This piece fills the gap under a drone's side cover between one arm and the central cover, at the end of the body. Use the aircraft's centre as origin: x to the right, y to the rear, heights from the floor.

- Side cover: 2.2 mm wall, lower edge at 592, end face at y = 212. It then follows a shoulder along the 45 degree diagonal to 312 mm out, closing from 49.5 to 43 mm from the arm's line, and ends in a rim 11 mm wide at 44 mm. The arm's slot is 47 mm wide.
- Central cover: side wall at x = 88.
- Frame plate: underside at 578.5, M4 nut at (134, 197). A 6 mm leg plate lies beneath it and ends 217 mm out along the diagonal.
- A 3.5 mm tapping screw comes down through the cover at (113, 219).

Four tapping screws like this one are all that holds the side cover to the frame, and this piece takes one of them. Apart from its share of the cover, handling and rinsing are its only loads. It is painted. Make 200 a year.

A short, kinked strip with a lug and a tab could be moulded with a straight pull, if the wall over the tab leaned the other way, but a mould is dear for 200 a year. I print it in PA12 and paint it.

The wall is 2.2 mm thick and runs from 592 down to 575, in line with the cover above. At the inner end it turns a short corner beside the central cover; at the outer end it follows the shoulder round to the arm's slot.

One tab holds it to the frame. It is 18.5 x 21 mm and 2.5 mm thick, lies flat under the plate and has a 4.5 mm hole for the M4 screw. Its nearest corner is 219 mm out along the diagonal, so it clears the leg plate by about 2 mm. A tab 5 mm longer toward it would hit the leg plate's edge.

One lug stands out from the end face with a 2.8 mm hole, in which the cover's tapping screw cuts its thread.

The model, in FreeCAD:

```python
"""End skirt B."""

import math
import FreeCAD as App
import Part
from FreeCAD import Vector

PLATE = 2.5
DECK = 581  # top of the lower plate
BELLY = DECK - PLATE
CLEAR = {3: 3.4, 4: 4.5, 5: 5.5, 6: 6.6}
ARM_Z = 620
WALL = 2.2
LEAN = math.tan(math.radians(1))
SPINE_X = 88
SKIRT_Z, SEAM_Z, FLANK_X, END_Y = 575, 592, 207, 212
SHOULDER_U, SHOULDER_SLOT, SHOULDER_ARCH = 311, 46, ARM_Z + 2
BLEND, SHOULDER_RIM = 2, (9, 1.8)  # the rim round a shoulder's end: wide, proud
COVER_LUG = (113, 219)
SKIRT_SCREW = (134, 197)
Z = Vector(0, 0, 1)


def both(half):
    """Half an outline, and its mirror image across the second axis."""
    return [*half, *[(-a, b) for a, b in reversed(half)]]


def drafted(half, z0, z1):
    """A moulded width, given at z0, that narrows toward z1."""
    return both([(half, z0), (half - abs(z1 - z0) * LEAN, z1)])


def outline_x(points, x):
    """A closed outline of (y, z) points at x."""
    corners = [Vector(x, a, b) for a, b in points]
    return Part.makePolygon(corners + corners[:1])


def along_x(points, x0, x1):
    return Part.Face(outline_x(points, x0)).extrude(Vector(x1 - x0, 0, 0))


def along_y(points, y0, y1):
    corners = [Vector(a, y0, b) for a, b in points]
    return Part.Face(Part.makePolygon(corners + corners[:1])).extrude(Vector(0, y1 - y0, 0))


def upright(solid):
    return [e for e in solid.Edges if e.BoundBox.ZLength > 1]


OPEN = SKIRT_Z - 20  # skins run on below the skirt and are trimmed
TOP = SEAM_Z + 8  # and above the seam


def shoulder_skin(w):
    """Shoulder and rim of one corner, drawn in by w."""
    end, (wide, proud) = SHOULDER_U + 1.2, SHOULDER_RIM
    inset = w / math.cos(math.radians(1))
    sections = [
        outline_x(drafted(half - inset, OPEN, TOP), u)
        for u, half in ((205, 56), (end - wide / 2 - 1, 42.7))
    ]
    skin = Part.makeLoft(sections, True, True)
    rim = along_x(drafted(43 + proud - inset, OPEN, TOP), end - 2 * wide, end + 1)
    back = end - wide - 3 + w
    rim = rim.common(along_y(
        [(back, OPEN), *drafted(end - w, OPEN, TOP)[:2], (back + (TOP - OPEN) * LEAN, TOP)], -60, 60))
    if not w:  # only the outside of a skin is blended
        rim = rim.makeFillet(BLEND, upright(rim))
    return skin.fuse(rim)


def side_skin(w):
    """The right side of the body toward +y, drawn in by w."""
    inset = w / math.cos(math.radians(1))
    flank = drafted(FLANK_X + 0.4 - inset, OPEN, TOP)[:2]
    inner = [(SPINE_X + 0.2 + inset + (z - SEAM_Z) * LEAN, z) for z in (TOP, OPEN)]
    skin = along_y([*flank, *inner], 0, END_Y + 5)
    skin = skin.common(along_x(drafted(END_Y + 0.4 - inset, OPEN, TOP), SPINE_X - 5, FLANK_X + 5))
    return skin.fuse(shoulder_skin(w).rotated(Vector(), Z, 45))


def side_shell(z0, z1):
    shell = side_skin(0).cut(side_skin(WALL))
    shell = shell.common(Part.makeBox(300, 300, z1 - z0, Vector(0, 0, z0)))
    # the frame passes under its inner wall
    shell = shell.cut(along_x(drafted(END_Y - 2 * WALL, OPEN, TOP), SPINE_X - 5, SPINE_X + 5))
    slot = along_x(
        drafted(SHOULDER_SLOT / 2 + (SHOULDER_ARCH - OPEN) * LEAN, OPEN, TOP),
        SHOULDER_U - 10, SHOULDER_U + 2)
    return shell.cut(slot.rotated(Vector(), Z, 45))


LUG_W = 16


def rounded(centres, r, z):
    """The outline at a distance r round a polygon of corner centres."""
    points = [Vector(x, y, z) for x, y in centres]
    count = len(points)
    normals = []
    for i in range(count):
        d = points[(i + 1) % count] - points[i]
        normals.append(Vector(d.y, -d.x, 0).normalize())
    edges = []
    for i in range(count):
        corner, n0, n1 = points[(i + 1) % count], normals[i], normals[(i + 1) % count]
        middle = (n0 + n1).normalize()
        edges.append(Part.LineSegment(points[i] + n0 * r, corner + n0 * r).toShape())
        edges.append(Part.Arc(corner + n0 * r, corner + middle * r, corner + n1 * r).toShape())
    return Part.Wire(edges)


def lug(x, y, z, high, wide=LUG_W):
    """A screw lug that stands out along y of its place."""
    r = 2
    y0, y1 = -8.8, 7.2
    slope = 1 / (y1 - y0)
    side = wide / 2 - r * math.hypot(1, slope)
    centres = both([(side - r * slope, y0 + r), (side - (y1 - r - y0) * slope, y1 - r)])
    solid = Part.makeLoft([rounded(centres, r, 0), rounded(centres, r - high * LEAN, high)], True, True)
    return solid.translated(Vector(x, y, z))


def skirt(x0, x1, y0, y1, tab):
    """The strip under a side cover, from the arm's slot to the end."""
    strip = max(side_shell(SKIRT_Z, SEAM_Z).Solids, key=lambda s: s.BoundBox.YMax)

    x, y = COVER_LUG
    high = SEAM_Z - SKIRT_Z - 1
    strip = strip.fuse(lug(x, y, SKIRT_Z + 1, high))
    strip = strip.cut(Part.makeCylinder(2.8 / 2, high, Vector(x, y, SKIRT_Z + 1)))

    x, y = tab
    plate = Part.makeBox(x1 - x0, y1 - y0, PLATE, Vector(x + x0, y + y0, BELLY - PLATE))
    plate = plate.makeFillet(1, upright(plate))
    strip = strip.fuse(plate)
    strip = strip.cut(Part.makeCylinder(CLEAR[4] / 2, PLATE, Vector(x, y, BELLY - PLATE)))
    return strip.removeSplitter()


def make_end_skirt_b():
    return skirt(-14, 4.5, -7, END_Y - 1 - SKIRT_SCREW[1], SKIRT_SCREW)


result = make_end_skirt_b()
Part.show(result)
```
